We need 200 a year of the ring that stands between joint bearing and gear in an exoskeleton's leg drive. Measure z along the joint axis.

Below, a crossed roller bearing ends at z 3; its outer ring, radius 26.3 to 32.5, must be clamped by your piece. Around it the mount has a floor at z 5 and a rim bored to 85, up to z 8. A 65 × 1.5 O-ring lies in the floor's inner corner, in a groove 68.7 across and 1.05 deep.

Above, a toothed ring 85 × 10 must rest at z 26.8, on liquid gasket, and be centred. The motor's housing comes down over it to z 32.1. Twelve M4 bolts on a 75 circle clamp the stack. Inside turns a thin steel cup of 63 mm that flexes into an oval, its floor at z 5. Leads pass outside radius 47. The joint's peak is 120 N m; grease must stay in.

Everything here is concentric, so it is turned from 7075 tube in two chuckings, then drilled and anodised.

The foot ends at z 3 and presses on the bearing's outer ring. The flange stops at z 5.15, 0.15 short of the mount's floor. Without that gap the bolts could clamp the floor and leave the bearing loose. A spigot of 64.8 carries the O-ring, which the flange squeezes from 1.5 to 1.2, and an 84.98 pilot centres in the rim.

At the top a collar of 90 outside and 85.02 inside stands 4.7 mm up round the toothed ring. It ends at z 31.5, clear of the motor's housing.

The bore is 64.6, which leaves 0.8 mm round the cup while it is round and about 0.5 at the ends of its oval, and narrows at 45° to 58 at the foot so that it covers the bearing ring. The 4.5 mm bolt holes keep 2.7 mm of wall outside and 2.9 inside. Peak torque is 120 / 0.0375 = 3.2 kN at the bolt circle, where the toothed ring is clamped. Below, the flange stands off the floor, so the foot passes the torque on by friction, at a mean radius of 30.5: 120 / 0.0305 = 3.9 kN. Twelve M4 of class 12.9, tightened to 6 kN each, hold 12 × 6 × 0.1 = 7.2 kN there at a friction of 0.1.

The part in build123d (millimetres):

```python
"""Gear housing."""

import math
from collections import namedtuple
from build123d import *

UP = (Align.CENTER, Align.CENTER, Align.MIN)
PX = (1, 0, 0)
PY = (0, 1, 0)
PZ = (0, 0, 1)
NZ = (0, 0, -1)


def at(x, y, z, way=PZ):
    """The place of a screw or hole: its z looks out of the work."""
    return Plane((x, y, z), x_dir=PY if abs(way[0]) > 0.99 else PX if way[0] == 0 else None, z_dir=way).location


def polar(radius, angle):
    return radius * math.cos(math.radians(angle)), radius * math.sin(math.radians(angle))


def circle_of(radius, count, z, start=0, way=PZ):
    return [at(*polar(radius, start + 360 * k / count), z, way) for k in range(count)]


Thread = namedtuple("Thread", "pitch drill clear head high key")
THREAD = {2: Thread(0.4, 1.6, 2.4, 3.8, 2, 1.5), 2.5: Thread(0.45, 2.05, 2.9, 4.5, 2.5, 2), 3: Thread(0.5, 2.5, 3.4, 5.5, 3, 2.5), 4: Thread(0.7, 3.3, 4.5, 7, 4, 3),
          5: Thread(0.8, 4.2, 5.5, 8.5, 5, 4), 6: Thread(1, 5, 6.6, 10, 6, 5)}
LEAD_IN = 0.4
SLIP = 0.02
MOUNT_Z = (-12, 5)
ROLLER_OD = 65
ROLLER_Z = (-7, 3)
FLANGE_GAP = 0.15  # the housing's flange stops short, so that the screws clamp the bearing's outer ring
SEAL_OD = 58
RING_T = 2
FLEX_Z = ROLLER_Z[1] + RING_T
FLEX_D = 63
SPLINE_D = 85
SPLINE_PCD = 75
SPLINE_Z = FLEX_Z + 21.8
COLLAR_D, COLLAR_H = 90, 4.7  # both housings centre on the circular spline
DRIVE_BOLTS = circle_of(SPLINE_PCD / 2, 12, ROLLER_Z[0], 15, NZ)


def half_section(points):
    """What is revolved about z: (radius, z) or (radius, z, chamfer)."""
    with BuildSketch(Plane.XZ) as sketch:
        Polygon(*[p[:2] for p in points], align=None)
        for r, z, size in (p for p in points if len(p) > 2):
            chamfer(sketch.vertices().sort_by_distance((r, z, 0))[0], size)
    return sketch.sketch


def rod(d, z, places=(Location(),), mode=Mode.ADD):
    with Locations(*places), Locations((0, 0, min(z))):
        Cylinder(d / 2, abs(z[1] - z[0]), align=UP, mode=mode)


def drill(places, d, depth=60, above=0):
    rod(d, (-depth, above), places, Mode.SUBTRACT)


room, top, spigot, pilot, flange = FLEX_D / 2 + 0.8, SPLINE_Z + COLLAR_H, ROLLER_OD / 2 - 0.1, (SPLINE_D - SLIP) / 2, MOUNT_Z[1] + FLANGE_GAP
with BuildPart() as housing:
    revolve(half_section([(SEAL_OD / 2, ROLLER_Z[1]), (spigot, ROLLER_Z[1], LEAD_IN), (spigot, flange), (pilot, flange, LEAD_IN),
                          (pilot, SPLINE_Z - 6), (COLLAR_D / 2, SPLINE_Z - 3.5), (COLLAR_D / 2, top, LEAD_IN), ((SPLINE_D + SLIP) / 2, top, LEAD_IN), ((SPLINE_D + SLIP) / 2, SPLINE_Z),
                          (room, SPLINE_Z), (room, 4 + room - SEAL_OD / 2), (SEAL_OD / 2, 4)]), Axis.Z)
    drill(DRIVE_BOLTS, THREAD[4].clear)

result = housing.part
```
